- Links shoulder and elbow of a floor-mounted robot arm. It hangs on the shoulder reducer from one side only.
- Datum: shoulder axis and the robot's middle plane, arm upright.
- Shoulder reducer: output face 100 mm right of the plane, 160 across, twelve M12 threads on 124. Its case is 190 across.
- Elbow reducer: parallel axis 730 mm up, face at 117 mm, 134 across, twelve M10 threads on 104.
- Each output face also has a slot for an 8 mm dowel, on the screw circle straight behind the axis, and a way for old grease, which must get out through the arm: 33 mm below the shoulder axis and 31 mm above the elbow axis.
- Shoulder stops: 32 mm buffers on the turret, 124 mm from the axis and 73 mm right of the plane. Their blocks reach 92 mm right of it. The arm must meet them end on just past 65° back and 140° forward.
- It carries two elbow buffers with M8 studs, 137 mm from the elbow axis, 17.5° ahead of straight down and 119 mm right of the plane.
- A 22 mm cable bundle passes from shoulder to elbow, clipped to an M6 post in the hub and again 530 mm up.
- Loads: 2,700 N m peak at the shoulder; 110 kN on a stop in a runaway.
- 1,000 a year.

The arm's weight loads the shoulder motor, so it is aluminium. The cables need a way through, and a closed box is stiff in bending and twist, so I make it one hollow sand casting in A356-T6. A sand core can form a hollow that opens only at hub, head and a small hatch.

Walls are about 10 mm. Some 170 mm above the shoulder the section modulus is about 170 cm³. The peak torque gives 2,700 / 170 = 16 MPa, and a runaway about 110 kN x 0.124 m / 170 cm³ = 80 MPa, against a yield of 165.

The screws go in from pockets on the outer side. The hub's pocket is 150 mm across, just enough for 24 mm washers on the 124 circle, and its floor is 22 mm thick.

The stop lug is 54 mm wide and starts 101 mm from the axis, 6 mm clear of the reducer's case. A coved web ties it to the hub, so the blow doesn't land on the thin wall. The hatch window lies near the middle of the section, where bending stress is low.

CAD program (build123d, mm):

```python
"""Lower arm."""

from bisect import bisect
from functools import cache
from itertools import accumulate
from math import copysign, cos, hypot, pi, radians, sin, tan
from typing import NamedTuple
from build123d import *

ARM_LENGTH = 730
STOCK = 3
DRAFT = 1.5
REAM_STOCK = 0.25
PITCH = {3: 0.5, 4: 0.7, 5: 0.8, 6: 1, 8: 1.25, 10: 1.5, 12: 1.75, 16: 2}
CLEARANCE = {3: 3.4, 4: 4.5, 5: 5.5, 6: 6.6, 8: 9, 10: 11, 12: 13.5}
DOWEL_LENGTH = {4: 12, 6: 16, 8: 20}  # ISO 8734 m6, by diameter: half is pressed in, half lies in a slot of the next piece
DOWEL_UNDER = 0.01
MARK = 8
MARK_DEEP = 4
SQUEEZED = 0.8  # what is left of a gasket or a face O-ring when fitted


class Cycloid(NamedTuple):
    """A single-crank cycloidal reducer. Lengths run from the carrier's output face."""
    body: float
    flange: float
    pcd: float
    screws: int
    screw: int
    case_from: float
    flange_from: float
    flange_to: float
    length: float
    carrier: float
    out_pcd: float
    out_screw: int
    crank: float
    bore: float
    crank_to: float
    ratio: int
    throw: float
    grease_angle: float


J2_UNIT = Cycloid(190, 230, 211, 16, 10, 4, 54, 68, 78, 160, 124, 12, 56, 36, 76, 121, 0.5, 90)
J3_UNIT = Cycloid(160, 190, 175, 16, 8, 4, 13, 27, 65, 134, 104, 10, 52, 36, 64, 121, 0.4, -90)
OUTLET_RING = (14, 2)
CARRIER_SCREWS = 12
J3_BUFFER = (30, 30, 8, 12)
J2_FACE = 100
ARM_ROWS = [(-101, 130, 184, 12), (-97, 130, 186, 31), (-88, 129, 190, 51), (-70, 128, 198, 74), (-40, 126, 209, 94), (0, 124, 219, 102),
            (70, 126, 229, 97), (150, 140, 235, 85), (240, 150, 237, 76), (330, 154, 235, 72), (450, 153, 227, 70), (560, 146, 216, 69),
            (640, 136, 205, 70), (735, 130, 190, 72)]
ARM_WALL, ARM_FULL, HUB, HUB_POCKET, HUB_FLOOR = 10, 4.5, 97, 154, 122
ARM_THROAT = [(20, 136, 208, 74), (80, 138, 218, HUB_POCKET / 2)]  # the hollow leaves the hub as wide as its pocket, so that the side walls taper evenly
J3_FACE, HEAD_FLANGE, HEAD, HEAD_TOP, HEAD_SLANT, HEAD_POCKET, HEAD_FLOOR = 117, 96, 88, 174, 12, 130, 135
ARM_LUG, ARM_LUG_ANGLE, ARM_LUG_TIP = (101, 146, 54), 8, 63  # radius from, to, width
WEB_FACE, WEB_TOP, WEB_FOOT, WEB_COVE = 99, 134, (66, 66), 10  # the web that ties that lug to the hub, clear of the stop blocks
HEAD_LUG, HEAD_LUG_ANGLE, J3_STOP_RADIUS, J3_STOP_AT = 30, -72.5, 137, 119  # the lug that carries the J3 buffers
HATCH_AT = 530
HATCH_FACE = 223
HATCH = (62, 76)
HATCH_WINDOW = (46, 38)
CLIP_BOSS = 167


def above(z, x=0, y=0):
    return Plane((x, y, z), (1, 0, 0), (0, 0, 1))


def right(x, y=0, z=0):
    return Plane((x, y, z), (0, 1, 0), (1, 0, 0))


def left(x, y=0, z=0):
    return Plane((x, y, z), (0, 1, 0), (-1, 0, 0))


def polar(radius, angle):
    return radius * cos(radians(angle)), radius * sin(radians(angle))


def ring(pcd, count, start=0.0):
    return [polar(pcd / 2, start + 360 * k / count) for k in range(count)]


def grid(wide, high, at=(0, 0)):
    return [(at[0] + i * wide / 2, at[1] + j * high / 2) for i, j in ((1, 1), (-1, 1), (-1, -1), (1, -1))]


def output_ring(unit):
    count = CARRIER_SCREWS if isinstance(unit, Cycloid) else unit.out_screws
    return ring(unit.out_pcd, count, 180 / count)


def output_dowel(unit):
    return -unit.out_pcd / 2, 0


def grease_way(unit):
    return polar(unit.crank / 2 + 5, unit.grease_angle)


def shifted(points, du, dv):
    return [(u + du, v + dv) for u, v in points]


class Seat(NamedTuple):
    """A round face or bore. cored: the opening that is there already; boss: a spigot left standing; lead: the chamfer at the mouth of a fit."""
    name: str
    d: float
    floor: float = 0
    top: float = 0
    at: tuple = (0, 0)
    cored: float = 0
    boss: float = 0
    lead: float = 0


class Flat(NamedTuple):
    """An oblong face."""
    name: str
    wide: float
    high: float
    at: tuple = (0, 0)
    floor: float = 0
    top: float = 2 * STOCK
    corner: float = 25


class Slot(NamedTuple):
    """A slot on a ray from at; near and far are the centres of its round ends."""
    name: str
    wide: float
    near: float
    far: float
    angle: float
    floor: float
    top: float = 0
    at: tuple = (0, 0)


class Track(NamedTuple):
    """An oblong groove for an O-ring, by its centre line."""
    name: str
    wide: float
    high: float
    corner: float
    d: float
    floor: float


class Holes(NamedTuple):
    """Drilled holes. thread: the tapped depth; sink: diameter and depth of a counterbore."""
    name: str
    points: list
    d: float
    depth: float
    top: float = 0
    thread: float = 0
    pitch: float = 0
    sink: tuple = ()
    reamed: float = 0

    @property
    def drill(self):
        return round(self.d) - REAM_STOCK if self.reamed else self.d - self.pitch


class Side(NamedTuple):
    """All that is cut from one direction."""
    name: str
    plane: Plane
    features: list


def tapped(name, points, size, thread, top=0.0, pitch=0.0, sink=()):
    pitch = pitch or PITCH[size]
    return Holes(name, points, size, thread + 3 * pitch, top, thread, pitch, sink)


def through(name, points, size, depth, top=0.0, sink=()):
    return Holes(name, points, CLEARANCE[size], depth + 1, top, sink=sink)


def ring_seat(bore, cord, top):
    """A recess for an O-ring at the mouth of a grease outlet."""
    return Seat("O-ring seat", round(bore + 2.5 * cord), top - SQUEEZED * cord, top, cored=bore - 8)


def dowel_holes(points, d, top=0.0):
    return Holes("dowel hole", points, d - DOWEL_UNDER, DOWEL_LENGTH[d] / 2 + 3, top, reamed=DOWEL_LENGTH[d] / 2 + 1)


def zero_mark(wide, start, end, angle, floor, top=0.0, at=(0, 0)):
    return Slot("zero mark", wide, start + wide / 2, end, angle, floor, top, at)


def grease_port(name, points, depth, top=0.0, sink=()):
    return Holes(name, points, 10, depth, top, 11 + sum(sink[1:]), 1, sink)


HATCH_HOLES, HUB_POST_AT, HATCH_CLIP_AT = grid(44, 58), (22, 30), (5, HATCH_AT)
ARM_OUTLETS, ARM_DOWELS = ([(spot(J2_UNIT), -3), (shifted([spot(J3_UNIT)], 0, -ARM_LENGTH)[0], J2_FACE - J3_FACE - 3)] for spot in (grease_way, output_dowel))
ARM_SIDES = [
    Side("joint faces", left(J2_FACE - 3), [
        Flat("tip of the stop lug", 80, 70, polar(sum(ARM_LUG[:2]) / 2, -90 - ARM_LUG_ANGLE), J2_FACE - 3 - ARM_LUG_TIP, J2_FACE + 3 - ARM_LUG_TIP, 10),
        Seat("hub face", 2 * HUB + 4, 0, STOCK + 1),
        Seat("J2 carrier pilot", J2_UNIT.carrier, -3, lead=0.8),
        Seat("head face", 2 * HEAD_FLANGE + 4, J2_FACE - J3_FACE - 3, J2_FACE - J3_FACE + STOCK + 1, (0, -ARM_LENGTH), boss=150),
        Seat("head spigot", 154, J2_FACE - J3_FACE, J2_FACE - J3_FACE + STOCK + 1, (0, -ARM_LENGTH)),
        Seat("J3 carrier pilot", J3_UNIT.carrier, J2_FACE - J3_FACE - 3, J2_FACE - J3_FACE, (0, -ARM_LENGTH), lead=0.8),
        through("J2 carrier screws", output_ring(J2_UNIT), 12, HUB_FLOOR + STOCK - J2_FACE, -3),
        through("J3 carrier screws", [(u, v - ARM_LENGTH) for u, v in output_ring(J3_UNIT)], 10, HEAD_FLOOR + STOCK - J3_FACE, J2_FACE - J3_FACE - 3),
        *[dowel_holes([spot], 8, top) for spot, top in ARM_DOWELS],
        *[ring_seat(*OUTLET_RING, top)._replace(at=spot) for spot, top in ARM_OUTLETS],
        zero_mark(MARK, ARM_LUG[0] + 10, ARM_LUG[1] + 2, -90 - ARM_LUG_ANGLE, J2_FACE - 3 - ARM_LUG_TIP - MARK_DEEP, J2_FACE - 3 - ARM_LUG_TIP),
        zero_mark(MARK, HEAD_FLANGE - 6, HEAD_FLANGE + 4, 0, J2_FACE - J3_FACE - 15, J2_FACE - J3_FACE - 3, (0, -ARM_LENGTH))]),
    Side("outer side", right(HATCH_FACE), [
        Flat("hatch face", HATCH[0] + 8, HATCH[1] + 6, (0, HATCH_AT), corner=10),
        Seat("hub floor", HUB_POCKET - 4, HUB_FLOOR - HATCH_FACE, HUB_FLOOR + STOCK + 1 - HATCH_FACE),
        Seat("head floor", HEAD_POCKET - 4, HEAD_FLOOR - HATCH_FACE, HEAD_FLOOR + STOCK + 1 - HATCH_FACE, (0, ARM_LENGTH)),
        tapped("hatch screws", [(u, v + HATCH_AT) for u, v in HATCH_HOLES], 5, 10),
        tapped("clip post", [HUB_POST_AT], 6, 12, HUB_FLOOR - HATCH_FACE),
        Seat("boss of the clip", 26, CLIP_BOSS - HATCH_FACE, CLIP_BOSS + 3 - HATCH_FACE, HATCH_CLIP_AT),
        tapped("clip under the hatch", [HATCH_CLIP_AT], 6, 12, CLIP_BOSS - HATCH_FACE),
        *[grease_port("grease outlet", [(u, -v)], 24, floor - HATCH_FACE) for ((u, v), _), floor in zip(ARM_OUTLETS, (HUB_FLOOR, HEAD_FLOOR))]])]
HEAD_LUG_FACES = [Plane(right(J3_STOP_AT, 0, ARM_LENGTH) * Rot(0, 0, HEAD_LUG_ANGLE) * Pos(J3_STOP_RADIUS, side * HEAD_LUG / 2) * Rot(-90 * side, 0, 0)) for side in (1, -1)]


def outline(points):
    """A face through corners (u, v), or (u, v, radius) where they are rounded."""
    with BuildSketch() as sketch:
        Polygon(*[p[:2] for p in points], align=None)
        for u, v, *radius in points:
            if radius:
                fillet(sketch.vertices().sort_by_distance((u, v, 0))[0], radius[0])
    return sketch.sketch


def revolved(points, plane=Plane.XY):
    """A round solid about the plane's normal, from corners (radius, height)."""
    with BuildPart() as solid:
        with BuildSketch(Plane.XZ):
            add(outline(points))
        revolve(axis=Axis.Z)
    return plane * solid.part


def rod(d, low, high, plane=Plane.XY):
    return Solid.make_cylinder(d / 2, high - low, plane.offset(low))


def section(x, y0, y1, z0, z1, n, mid, slope=0.0):
    """A full ellipse across X: y0 to y1 wide at height mid, z0 to z1 high. n: 2 round, 6 nearly square, or (above, below). Both halves lean in by slope."""
    y, half, edges = (y0 + y1) / 2, (y1 - y0) / 2, []
    for high, power in zip((z1 - mid, z0 - mid), n if isinstance(n, tuple) else (n, n)):
        lean = slope * abs(high)
        turns = [k * pi / 400 for k in range(401)]
        rise = [abs(sin(t)) ** (2 / power) if 0 < k < 400 else 0 for k, t in enumerate(turns)]
        fine = [Vector(x, y + (half - lean * r) * copysign(abs(cos(t)) ** (2 / power), cos(t)), mid + high * r) for t, r in zip(turns, rise)]
        run = [0, *accumulate((b - a).length for a, b in zip(fine, fine[1:]))]
        spots = [(bisect(run, s := run[-1] * k / 12) - 1, s) for k in range(1, 12)]
        points = [fine[0], *(fine[i] + (fine[i + 1] - fine[i]) * ((s - run[i]) / (run[i + 1] - run[i])) for i, s in spots), fine[-1]]
        ways = [Vector(0, -lean, way * high).normalized() * (run[-1] / 12) for way in (1, -1)]
        edges.append(Edge.make_spline(points, ways, parameters=list(range(13)), scale=False))
    return Wire(edges)


def even(rows, count):
    """Rows at even steps, on curves that pass through the given ones and never overshoot them."""
    steps = [hypot(b[0] - a[0], max(abs(v - u) for u, v in zip(a[1:], b[1:]))) for a, b in zip(rows, rows[1:])]
    rates = [[(v - u) / h for u, v in zip(a, b)] for a, b, h in zip(rows, rows[1:], steps)]
    slopes = [rates[0], *([2 * p * q / (p + q) if p * q > 0 else 0 for p, q in zip(a, b)] for a, b in zip(rates, rates[1:])), rates[-1]]
    out = []
    for i in range(count):
        s, k = i * sum(steps) / (count - 1), 0
        while k < len(steps) - 1 and s > steps[k]:
            s, k = s - steps[k], k + 1
        t, h = s / steps[k], steps[k]
        out.append([(1 + 2 * t) * (1 - t) ** 2 * a + t * (1 - t) ** 2 * h * p + t * t * (3 - 2 * t) * b + t * t * (t - 1) * h * q
                    for a, b, p, q in zip(rows[k], rows[k + 1], slopes[k], slopes[k + 1])])
    return out


def flowing(rows, plane, count, draft=DRAFT):
    """A smooth solid along the plane's X through rows (x, y0, y1, z0, z1, fullness)."""
    return Solid.make_loft([plane * section(*r, (r[3] + r[4]) / 2, tan(radians(draft))) for r in even(rows, count)])


ALONG_Z = Plane((0, 0, 0), (0, 0, 1), (0, 1, 0))


def cutter(feature):
    """The room that a machined feature clears, on its side's plane."""
    f = feature
    if isinstance(f, Flat):
        with BuildPart() as room:
            with BuildSketch(above(f.floor, *f.at)):
                RectangleRounded(f.wide, f.high, f.corner)
            extrude(amount=f.top - f.floor + 1)
        return [room.part]
    if isinstance(f, Slot):
        with BuildPart() as room:
            with BuildSketch(above(f.floor, *f.at)):
                with Locations(polar((f.near + f.far) / 2, f.angle)):
                    SlotCenterToCenter(f.far - f.near, f.wide, rotation=f.angle)
            extrude(amount=f.top - f.floor + 1)
        return [room.part]
    if isinstance(f, Track):
        with BuildPart() as room:
            with BuildSketch():
                RectangleRounded(f.wide + f.d, f.high + f.d, f.corner + f.d / 2)
                RectangleRounded(f.wide - f.d, f.high - f.d, f.corner - f.d / 2, mode=Mode.SUBTRACT)
            extrude(amount=f.floor)
        return [room.part]
    r = f.d / 2
    if isinstance(f, Seat):
        mouth = [(r, f.top - f.lead), (r + f.lead, f.top)] if f.lead else [(r, f.top)]
        return [revolved([(f.boss / 2, f.floor), (r, f.floor), *mouth, (f.boss / 2, f.top)], above(0, *f.at))]
    core, sized = f.drill / 2, f.thread or f.reamed
    points = [(0, -f.depth - core * tan(radians(20))), (core, -f.depth)]
    points += [(core, -sized), (r, -sized)] if sized else []
    points += [(r, -f.sink[1]), (f.sink[0] / 2, -f.sink[1]), (f.sink[0] / 2, 0)] if f.sink else [(r, 0)]
    hole = revolved([*points, (0, 0)])
    return [Pos(u, v, f.top) * hole for u, v in f.points]


def machine(sides):
    """Cuts the faces, seats and holes of each side from the part that is being built."""
    add([side.plane * room for side in sides for feature in side.features for room in cutter(feature)], mode=Mode.SUBTRACT)


def blend(part, radius):
    """Rounds the seam along which the last feature runs into the rest."""
    fillet(part.edges(Select.NEW), radius)


@cache
def arm_form():
    head, inner = right(0, 0, ARM_LENGTH), J3_FACE - 3 - STOCK
    (near, far, wide), ray = ARM_LUG, Plane(right(0) * Rot(0, 0, 90 + ARM_LUG_ANGLE))
    half = [WEB_FOOT, (WEB_TOP, wide / 2, 12), (far, wide / 2, 6)]
    web = outline([(u, -v, *rest) for u, v, *rest in half] + half[::-1])
    with BuildPart() as lug:  # lug of the J2 stops, coved into its web
        half = [(ARM_LUG_TIP - STOCK, wide / 2, 5.5), (WEB_FACE, wide / 2, WEB_COVE), (WEB_FACE, wide), (WEB_FACE + WEB_COVE, wide)]
        with BuildSketch(Plane(Rot(ARM_LUG_ANGLE, 0, 0)).offset(near)):
            add(outline([(u, -v, *rest) for u, v, *rest in half] + half[::-1]))
        extrude(amount=far)
        extrude(ray * web, 2 * WEB_FACE, mode=Mode.INTERSECT)
    with BuildPart() as arm:
        add(flowing([(s, x0, x1, -w, w, ARM_FULL) for s, x0, x1, w in ARM_ROWS], ALONG_Z, 40))
        add(revolved([(0, inner), (HEAD_FLANGE, inner), (HEAD_FLANGE, J3_FACE + 9, 3), (HEAD, J3_FACE + 10, 3), (HEAD - 12, HEAD_TOP + 26), (0, HEAD_TOP + 26)], head))
        blend(arm, 6)
        for angle in (-25, 20, 65, 110, 155, 200):  # gussets round the head
            spoke = Plane(head * Rot(0, 0, angle) * Rot(90, 0, 0))
            extrude(spoke * outline([(HEAD - 10, J3_FACE + 5), (HEAD_FLANGE - 1, J3_FACE + 5), (HEAD_FLANGE - 1, J3_FACE + 12), (HEAD - 6, J3_FACE + 40), (HEAD - 10, J3_FACE + 40)]), 4, both=True)
        with Locations(Pos(HEAD_TOP, 0, ARM_LENGTH) * Rot(0, -HEAD_SLANT, 0)):
            Box(60, 220, 440, align=(Align.MIN, Align.CENTER, Align.CENTER), mode=Mode.SUBTRACT)
        with BuildSketch(ray.offset(WEB_FACE)) as hub:
            Circle(HUB)
            add(web)
            fillet(hub.vertices().filter_by(lambda v: abs(hypot(v.X, v.Y) - HUB) < 0.1), 20)
        extrude(amount=46)
        blend(arm, 4)
        add([rod(2 * HUB, J2_FACE - 3 - STOCK, WEB_FACE, ray), lug.part])
        near, far, tip = J3_STOP_RADIUS - HEAD_LUG / 2, J3_STOP_RADIUS + HEAD_LUG / 2, J3_STOP_AT - HEAD_LUG / 2
        with BuildSketch(Plane(head * Rot(0, 0, HEAD_LUG_ANGLE) * Rot(90, 0, 0))):  # lug of the J3 buffers, with a rib to the head
            add(outline([(HEAD - 10, J3_FACE + 3), (near, J3_FACE + 3, 3), (near, tip, 4), (far, tip, 4), (far, tip + HEAD_LUG), (far + 20, tip + 52), (HEAD - 10, tip + 52)]))
        extrude(amount=HEAD_LUG / 2, both=True)
        with BuildSketch(right(HATCH_FACE + STOCK, 0, HATCH_AT)):
            RectangleRounded(*HATCH, 12)
        extrude(amount=-26)
    return arm.part


@cache
def arm_room():
    with BuildPart() as room:
        rows = [(s, x0 + ARM_WALL, min(x1, HEAD_TOP + (ARM_LENGTH - s) * tan(radians(HEAD_SLANT))) - ARM_WALL, w - ARM_WALL) for s, x0, x1, w in ARM_ROWS[7:-1]]
        rows = [*ARM_THROAT, *rows[:-1], (*rows[-1][:3], 52), (700, 141, 172, 40)]
        add(flowing([(s, x0, x1, -w, w, 3.5) for s, x0, x1, w in rows], ALONG_Z, 24))
        for d, floor, s in ((HUB_POCKET, HUB_FLOOR, 0), (HEAD_POCKET, HEAD_FLOOR, ARM_LENGTH)):
            add(revolved([(0, floor + STOCK), (d / 2, floor + STOCK, 3), (d / 2 + 2, 250), (0, 250)], right(0, 0, s)))
        with BuildSketch(right(HATCH_FACE - 36, 0, HATCH_AT)):
            RectangleRounded(*HATCH_WINDOW, 10)
        extrude(amount=50)
        add(revolved([(0, CLIP_BOSS - 16), (15, CLIP_BOSS - 16), (11, CLIP_BOSS + 2), (0, CLIP_BOSS + 2)], right(0, *HATCH_CLIP_AT)), mode=Mode.SUBTRACT)  # boss of the clip
    return room.part


with BuildPart() as arm:
    add(arm_form())
    add(arm_room(), mode=Mode.SUBTRACT)
    machine(ARM_SIDES)
    add(rod(J3_BUFFER[2], -HEAD_LUG, 0, HEAD_LUG_FACES[0]), mode=Mode.SUBTRACT)

result = arm.part
```
